This is the handle, lock and manifold of a ceramic cooling core that hangs in a gel column. Heights are from the top of the column's collar.

- Collar: 38 mm bore. Two opposite entry grooves, 12 mm wide at 15.5 mm radius, lead to 90° tracks that hold lugs from −18 to −14 mm and pull them down.
- Core, bonded in: 16 mm neck from −25 to −9 mm, 13 mm bore.
- Glass capillary on the axis: 3 mm outside, top at +18.5 mm.
- Three 1/4-28 Luer ports on top: eluate from the capillary, coolant in and out at 100 ml/min. Studs are 5 mm long on 3.5 mm rubber sleeves; lock rings are 10.4 mm across flats and turned by fingers.
- Buffer must pass down beside the part, and so must a 3.5 mm sample tube, into the gap outside the 19 mm core.
- Locking torque 0.3 N m. The buffer chamber's neck, 50.8 mm in bore, stands round the part up to +6.85 mm and lifts off over it: keep within 25 mm of the axis.
- Buffer, bleach. 300 a year.

Two flats, 24 mm apart, make the part a bar rather than a disc. They leave openings up to 7 mm wide in the collar for buffer, and a 5 mm groove in each leads the sample tube. I mill it from acrylic.

The lower 25 mm is a 37.9 mm guide with two lugs, 11.4 mm in diameter and 4 mm thick. Above it a grip, 50 mm long and 24 mm high, overhangs the collar; its underside is the shoulder that squares the core as the lugs pull down. With a hand at both ends, 0.3 N m takes 6 N each.

The ports stand 18.5 mm apart, which leaves about 7 mm between the corners of the lock rings. The core's bore is far narrower, so two straight 3 mm ducts slant outwards from 4.8 mm radius, drilled in a jig.

The core's socket is 17 mm wide for elastic adhesive, and its last 3 mm narrow to 16.1 mm to centre the neck.

CAD program (FreeCAD, mm):

```python
"""Core head. Buffer reaches the gel past its two flats. The grip's underside is the shoulder that squares the core on the collar.
The part is drawn up from its foot at z = 0, 25 mm below the collar's top. Heights named _Z, and CORE_L, count from the gel's lower face,
183 mm below the collar's top."""

import FreeCAD as App
import Part
from FreeCAD import Vector

CEMENT = 0.1  # play in the close land round the core's neck
BOND = 1  # play for elastic adhesive, which lets acrylic swell and warm round glass and ceramic
FINE_BOND = 0.3  # the same round the capillary
LAND_H = 3  # at the floor of the bonded socket, a close land centres the core
LEAD_IN = 1
COLLAR_Z = 183
LUG_R = 15.5
LUG_D = 11.4
LUG_Z = 165
LUG_T = 4
CORE_L = 174
CORE_NECK = 16
CAPILLARY_D = 3
HEAD_Z, HEAD_H, HEAD_D, HEAD_W, GRIP_D = 158, 49, 37.9, 24, 50
LOADING_R, LOADING_D = 12.5, 5  # grooves that lead the sample tube into the gap outside the core
HEAD_PORT_R, DUCT_R, DUCT_D = 18.5, 4.8, 3
SOCKET_H = CORE_L - HEAD_Z
GUIDE_H = COLLAR_Z - HEAD_Z
PORT_D = 6.35
PORT_DEPTH = 8
PORT_DRILL = 5.5
PORT_TAP = 6.5
HEAD_PORTS = [(0, -HEAD_PORT_R), (0, 0), (0, HEAD_PORT_R)]  # coolant out, eluate out, coolant in
DUCTS = [(Vector(0, side * DUCT_R, SOCKET_H), Vector(0, side * HEAD_PORT_R, HEAD_H - PORT_DEPTH)) for side in (-1, 1)]


def port_hole():
    """A flat-bottomed 1/4-28 port, down from its face."""
    drill = Part.makeCylinder(PORT_DRILL / 2, PORT_DEPTH, Vector(0, 0, -PORT_DEPTH))
    tap = Part.makeCylinder(PORT_D / 2, PORT_TAP, Vector(0, 0, -PORT_TAP))
    return drill.fuse(tap).removeSplitter()


def flatted(d, low, high):
    """A round of diameter d with two flats, HEAD_W apart."""
    body = Part.makeCylinder(d / 2, high - low, Vector(0, 0, low))
    return body.common(Part.makeBox(HEAD_W, d + 1, high - low, Vector(-HEAD_W / 2, -(d + 1) / 2, low)))


port = port_hole()
part = flatted(HEAD_D, 0, GUIDE_H).fuse(flatted(GRIP_D, GUIDE_H, HEAD_H)).removeSplitter()
ends = [e for e in part.Edges if min(abs(e.CenterOfMass.z), abs(e.CenterOfMass.z - HEAD_H)) < 1e-4]
part = part.makeChamfer(LEAD_IN, ends)

lugs = [Part.makeCylinder(LUG_D / 2, LUG_T, Vector(0, side * LUG_R, LUG_Z - HEAD_Z)) for side in (-1, 1)]
part = part.fuse(lugs).removeSplitter()

part = part.cut(Part.makeCylinder((CORE_NECK + BOND) / 2, SOCKET_H - LAND_H))
part = part.cut(Part.makeCylinder((CORE_NECK + CEMENT) / 2, SOCKET_H))
part = part.cut(Part.makeCylinder((CAPILLARY_D + FINE_BOND) / 2, HEAD_H))

groove = Part.makeCylinder(LOADING_D / 2, HEAD_H, Vector(LOADING_R, 0, 0))
for angle in (0, 180):
    part = part.cut(groove.rotated(Vector(0, 0, 0), Vector(0, 0, 1), angle))

for x, y in HEAD_PORTS:
    part = part.cut(port.translated(Vector(x, y, HEAD_H)))

for low, high in DUCTS:
    along = (high - low).normalize()
    length = (high - low).Length + DUCT_D
    part = part.cut(Part.makeCylinder(DUCT_D / 2, length, low - along * (DUCT_D / 2), along))

result = part.removeSplitter()
Part.show(result)
```
